Each bottom roller of the robot's tracks turns on a fixed axle, and that axle is yours.

It passes through two beam plates, each 9.53 mm thick and 114 mm apart, with reamed 25 mm holes. Between them, two 6205 bearings, their spacers, seal rings and shims fill the gap exactly. These inner parts must be clamped so that they can't creep. The bearings' centres lie 20.5 mm inside the plates.

A bar on the outer plate, 26 mm long and 6.35 mm thick, has its edge 17.7 mm from the axle's centre. Use it to stop rotation.

The worst load is 5.5 kN on one roller, when the machine balances on a kerb. Expect mud and water. The workshop must be able to change a roller with hand tools. There are six in a machine, so 900 a year.

The axle doesn't turn, so it needs no grease hole. It does need to squeeze the stack. The grip over both plates is 133.06 mm, and I make the shank 1.5 mm shorter. A cap on an M10 bolt in the shank's end then pulls against the plate, not the pin, and clamps plates, spacers and inner rings together.

The head is 44 mm across and 6 mm thick. One flat, 17.5 mm from the centre, lies 0.2 mm off the bar, so the pin stays still while the bolt is tightened.

The shank is 24.94 mm. Each bearing puts 2.75 kN about 25 mm from the middle of its plate: 69,600 N mm / 1,523 mm³ = 46 MPa, which is low.

It is turned from 42CrMo4, induction-hardened, ground and zinc-plated. A 1 mm radius groove under the head lets the grinding wheel run out.

The part in FreeCAD (millimetres):

```python
"""Roller pin."""

import FreeCAD as App
import Part
from FreeCAD import Vector

T10 = 9.53
PITCH = {3: 0.5, 4: 0.7, 5: 0.8, 6: 1, 8: 1.25, 10: 1.5, 12: 1.75, 16: 2}
FORK_GAP = 114
PIN_PLAY = 0.06  # H8/f7 on the diameter
AXLE_DRAW = 1.5  # a wheel's pin is so much shorter than its grip: its bolt clamps the cheeks on the bearings' inner rings
PIN_HEAD = {20: 34, 25: 44, 30: 44, 35: 52, 40: 52}
PIN_HEAD_H = 6
CAP_BOLT = 10
PIN_FLAT = 4.5
RELIEF_R = 1  # the groove under a pin's head, where the grinding wheel runs out
BOLT_THREAD = 17
LIGHT_GRIP = FORK_GAP + 2 * T10
BEARING_BORE = 25


def contour(corners):
    """A line with straight sides through (radius, z)."""
    return Part.makePolygon([Vector(x, 0, z) for x, z in corners])


def turned(profile):
    """A solid of revolution about Z."""
    return Part.makeSolid(Part.Face(profile).revolve(Vector(0, 0, 0), Vector(0, 0, 1), 360))


def headed_pin(diameter, length):
    """The head bears on z = 0."""
    r, head_r = (diameter - PIN_PLAY) / 2, PIN_HEAD[diameter] / 2
    sides = contour([(r, 0), (head_r, 0), (head_r, PIN_HEAD_H - 2), (head_r - 2, PIN_HEAD_H), (0, PIN_HEAD_H),
                     (0, -length), (r - 1, -length), (r, 1 - length), (r, -2 * RELIEF_R)])
    relief = Part.Arc(Vector(r, 0, -2 * RELIEF_R), Vector(r - RELIEF_R, 0, -RELIEF_R), Vector(r, 0, 0)).toShape()
    return turned(Part.Wire([*sides.Edges, relief]))


def capped_pin(diameter, length):
    """Tapped for the bolt of its cap. The head's flat faces +X."""
    head_d = PIN_HEAD[diameter]
    pin = headed_pin(diameter, length)
    pin = pin.cut(Part.makeBox(head_d, 2 * head_d, PIN_HEAD_H + 2, Vector(flat_of(diameter), -head_d, -1)))
    down = App.Placement(Vector(0, 0, -length), App.Rotation(Vector(1, 0, 0), 180))
    return pin.cut(drilled(PITCH[CAP_BOLT], CAP_BOLT, BOLT_THREAD, down))


def flat_of(diameter):
    return PIN_HEAD[diameter] / 2 - PIN_FLAT


def drilled(pitch, diameter, depth, place):
    """A blind hole with the drill's point, tapped to depth and drilled three pitches deeper."""
    core, floor = (diameter - pitch) / 2, -depth - 3 * pitch
    hole = turned(contour([(0, 0), (diameter / 2, 0), (diameter / 2, -depth), (core, -depth),
                           (core, floor), (0, floor - core * 0.6), (0, 0)]))
    return hole.transformed(place.toMatrix())


result = capped_pin(BEARING_BORE, LIGHT_GRIP - AXLE_DRAW)
Part.show(result)
```
